Outside a nylon bearing wall, a nylon collar turns with a 0.6 mm threaded screw end at up to 19,000 rpm on 3.7 V and pulls against the wall with 0.78 N. A loose ring must keep the two plastics apart and add little friction, since the motor is tiny. On the screw's axis as datum, the wall has a 0.65 mm hole, is thinly greased and stays flat to a radius of 0.85 mm, the collar measures 1.9 mm across its flats, and 100,000 rings go into servos each year.

Nylon rubbing on nylon heats and sticks, so a metal face goes between them. Phosphor bronze strip, 0.1 mm thick, is stamped in one simple shape.

The hole is 0.7 mm, which clears the threaded tip by 0.05 mm all round, so the ring is free to turn or to stand. An outside diameter of 1.5 mm stays on the wall's flat and under the collar's flats. It leaves π/4 x (1.5² - 0.7²) = 1.38 mm² of face, so the pressure is 0.78 / 1.38 = 0.6 MPa, which is light for nylon.

A larger ring would lower that further but put the friction at a longer radius. At a mean radius of 0.55 mm and a friction of 0.1 on the greased face, the drag is 0.1 x 0.78 x 0.55 = 0.04 N·mm.

CAD program (build123d, mm):

```python
"""Thrust washer."""

from build123d import *

WASHER_D, WASHER_HOLE, WASHER_T = 1.5, 0.7, 0.1
UP = (Align.CENTER, Align.CENTER, Align.MIN)

with BuildPart() as washer:
    Cylinder(WASHER_D / 2, WASHER_T, align=UP)
    Hole(WASHER_HOLE / 2)

result = washer.part
```
